This rail closes the front of a welding machine's cabinet frame, once in the lower ring and once in the upper, so 400 are needed a year. At each end it meets a rail of 40 mm square section that turns away by 45 degrees; the outer corners lie 320 mm apart. In the upper ring a 2 mm steel deck lies on it, held by two M5 screws 190 mm apart, centred on the rail and 20 mm behind its front face, and a person may lean there with 750 N.

The neighbours turn by 45 degrees, so both ends are mitred at 22.5 degrees. The sections then match and the weld closes the tube, with no end caps. Square steel tube, 40 x 40 x 2 mm, continues the neighbours' faces and welds easily.

With 750 N at mid-span the moment is at most 750 x 320 / 4 = 60 N m. The section modulus is about 3,540 mm³, which gives 17 MPa, so a thicker wall would gain nothing.

A 2 mm wall is thin for an M5 thread. Two 7 mm holes, 65 mm from each outer corner, take blind rivet nuts instead. They run through both flat walls. The lower rail has no deck to hold but keeps the holes, so one saw setting and one drilling jig make all 400.

The part in build123d (millimetres):

```python
"""Front rail."""

import math
from build123d import *

def pair(dx, dy, x=0, y=0):
    """Two points, (dx, dy) apart, about (x, y)."""
    return [(x - dx / 2, y - dy / 2), (x + dx / 2, y + dy / 2)]


RIVET_NUT = (5, 7, 12)  # blind rivet nut for the tubes: thread, hole, length
TUBE, TUBE_WALL, TUBE_R = 40, 2, 3
CAB_W = 510
CAB_CORNER = 95
FRONT_RAIL = (CAB_W - 2 * CAB_CORNER, 22.5, 22.5)
DECK_SCREW_SPAN = 190
UP = (0, 0, 1)
REAR = (1, 0, 0)
LEFT = (0, 1, 0)
BELOW = (Align.CENTER, Align.CENTER, Align.MAX)
CUT = Mode.SUBTRACT


def wall(origin, normal):
    """The frame of an upright or sloping face: x across, y up, z outward."""
    return Location(Plane(origin, Vector(UP).cross(Vector(normal)), normal))


def bore(places, d, depth):
    with Locations(*places):
        Cylinder(d / 2, depth, align=BELOW, mode=CUT)


def tube_section(plane, width=TUBE):
    with BuildSketch(plane) as section:
        RectangleRounded(width, TUBE, TUBE_R)
        RectangleRounded(width - 2 * TUBE_WALL, TUBE - 2 * TUBE_WALL, TUBE_R - TUBE_WALL, mode=CUT)
    return section.sketch


def mitred_rail(length, start, end, upright=(), inward=()):
    """A frame rail along x, its outer face on y = 0, with holes for rivet nuts through both flat walls and in the inner one."""
    with BuildPart() as rail:
        extrude(tube_section(Plane((0, TUBE / 2, 0), LEFT, REAR)), length)
        for x, way, angle in ((0, 1, math.radians(start)), (length, -1, math.radians(end))):
            split(bisect_by=Plane((x, 0, 0), z_dir=(way * math.cos(angle), -math.sin(angle), 0)))
        for x in upright:
            bore([(x, TUBE / 2, TUBE / 2)], RIVET_NUT[1], TUBE)
        for x in inward:
            bore([wall((x, TUBE, 0), LEFT)], RIVET_NUT[1], TUBE_WALL)
    return rail.part


result = mitred_rail(*FRONT_RAIL, [x for x, _ in pair(DECK_SCREW_SPAN, 0, FRONT_RAIL[0] / 2)])
```
